- Job: one of two lengthwise beams in the welded frame of a rail car that carries a 6.8 t pallet.
- Datum: mid-length, and the top of the bearing pads (z = 0).
- Two pads, 254 long and 76.2 wide, sit under it at ±1100 mm.
- Cross members butt against its inner side at ±830 and ±1320.
- Its ends butt against beams whose faces are 3053.2 apart.
- A roller carrier rests on top, on four 1.52 shims that lie at z = 203.2. It is held by four M6 bolts, at ±830 and ±1320, 29.5 outboard of the beam's middle.
- Load, overload included: 43 kN down at one inner cross member and 19 kN at the other.
- Indoor hall. 24 a year.

The pads and the carrier seats fix the height at 203.2 mm, so width, wall and steel are left to choose. A box section suits a beam that is loaded from one side by the cross members, because it resists twisting. At 101.6 wide with 9.5 corners it has 82.6 of flat underneath, enough for the 76.2 pad and its welds.

With 43 and 19 kN at the inner cross members, the heavier end's pad carries 40 kN. Its lever is 270 mm, so the moment is 10.8 kN m. With a 6.35 wall the section modulus is 188 cm³, which gives 57 MPa. S235 is ample, and the wall takes an M6 thread.

The beam is standard section, sawn square to 3053.2. The four holes are tapped after welding, because the heat would pull them out of line with those in the cross members.

The part in CadQuery (millimetres):

```python
"""Main beam. x runs along it and +y points inboard; z = 0 is its mid-height, 101.6 above the top of the pads."""

import cadquery as cq

LENGTH = 3280
PITCH = 285  # rollers, both ways
COLUMNS = [(k - 3.5) * PITCH for k in range(8)]
SKIRT_T = 2.28
BEAM_W, BEAM_H, BEAM_WALL, BEAM_R = 101.6, 203.2, 6.35, 9.5
MAIN_X = 1020
CROSS_Y = 830
END_Y = 1320
CARRIER_SIDE = [-1, -1, 1, -1, 1, -1, 1, 1]  # on which side of its rollers each carrier stands
ROLLER_W = 32
ROLLER_GAP = 3
CARRIER_OFFSET = ROLLER_W / 2 + ROLLER_GAP
CARRIER_BOLT = 33
CARRIER_BOLT_X = [x + s * (CARRIER_OFFSET + CARRIER_BOLT) for x, s in zip(COLUMNS, CARRIER_SIDE)]
CARRIER_BOLT_Y = [-END_Y, -CROSS_Y, CROSS_Y, END_Y]
POST_D = 34.925
EDGE_OUT = POST_D + SKIRT_T
FACE_Y = LENGTH / 2 - EDGE_OUT
END_BEAM_W = 76.2
INSIDE_Y = FACE_Y - END_BEAM_W


def box_section(length, w, h, wall, r):
    outside = cq.Workplane("XY").box(length, w, h).edges("|X").fillet(r)
    inside = cq.Workplane("XY").box(length, w - 2 * wall, h - 2 * wall).edges("|X").fillet(r - wall)
    return outside.cut(inside)


beam = (
    box_section(2 * INSIDE_Y, BEAM_W, BEAM_H, BEAM_WALL, BEAM_R)
    .copyWorkplane(cq.Workplane("XY", origin=(0, 0, BEAM_H / 2)))
    .pushPoints([(y, MAIN_X - CARRIER_BOLT_X[-1]) for y in CARRIER_BOLT_Y])
    .hole(6, 2 * BEAM_WALL)
)

result = beam
```
